- Tells a passing inductive switch that a robot's carriage stands over the mould.
- Datum: the beam's rear wall and its top edge.
- Fixing points: two M4 threads in the wall, 80 mm apart, 16 mm below the top.
- The switch looks down. Its face passes 25 mm below the top, centred 19 mm out, and is 12 mm wide. It reads steel up to 8 mm away. The heads of its two M3 screws stand 3 mm below the face.
- The block that carries the switch passes 9 mm from the wall, and reaches down to 15 mm below the top.
- A second switch of the same width passes 41 mm out and must not react.
- The zone is 160 mm long, and the fitter must be able to shift it by 30 mm either way.
- A bracket begins 40 mm below the beam's top.
- No load; oily air; 400 a year.

The switch needs steel, so the flag is 3 mm DC01, laser-cut, folded once and zinc-plated against rust. At this volume a press tool wouldn't pay.

It is an angle. One leg lies on the beam's wall, and the other forms a shelf under the switch. The first leg rises to 8 mm below the beam's top, between the wall and the switch's block. With button heads 2.2 mm high it takes 5.2 mm of the 9 mm there. The shelf's top is 5 mm below the switch's face, inside the 8 mm range with room for error. The switch's screw heads pass 2 mm above it. Its underside is 33 mm below the beam's top, so it clears the bracket by 7 mm.

The shelf ends 25 mm from the wall. That covers the first switch's full width and stays 10 mm short of the second one.

The flag is as long as the zone, 160 mm. Two slots, 65 mm long and 4.5 mm wide, let it slide 30 mm each way on its M4 screws; 15 mm of metal remains between them.

The model, in CadQuery:

```python
"""Mould flag.

The origin lies on the beam's wall, midway between the two screws and 16 mm below the beam's top. x runs along the beam, y away from the wall and z up."""

import cadquery as cq

FLAG_T = 3
CLEARANCE = {3: 3.4, 4: 4.5, 5: 5.5, 6: 6.6, 8: 9, 12: 13.5, 16: 17.5}  # ISO 273, medium
SENSOR_H = 10
SENSOR_GAP = 5
GUIDE_20_TOP = 30
PAD_T = 8
FLAG_Z = -16  # the flags tell where the arms may go down, and are set to the press on their slots
MOULD_FLAG = (160, 25, (-40, 40), 65)  # length, reach, screws, slots
RAM_H = 53


def switch_flag(length, reach, screws, slot):
    under = PAD_T + GUIDE_20_TOP - RAM_H - FLAG_Z - SENSOR_H - SENSOR_GAP - FLAG_T
    bend = 2 * FLAG_T  # outer radius
    flag = (
        cq.Workplane("YZ")
        .moveTo(0, 8)
        .lineTo(0, under + bend)
        .tangentArcPoint((bend, under), relative=False)
        .lineTo(reach, under)
        .lineTo(reach, under + FLAG_T)
        .lineTo(bend, under + FLAG_T)
        .tangentArcPoint((FLAG_T, under + bend), relative=False)
        .lineTo(FLAG_T, 8)
        .close()
        .extrude(length / 2, both=True)
    )
    slots = (
        cq.Workplane("XZ")
        .pushPoints([(x, 0) for x in screws])
        .slot2D(slot, CLEARANCE[4])
        .extrude(-FLAG_T)
    )
    return flag.cut(slots)


result = switch_flag(*MOULD_FLAG)
```
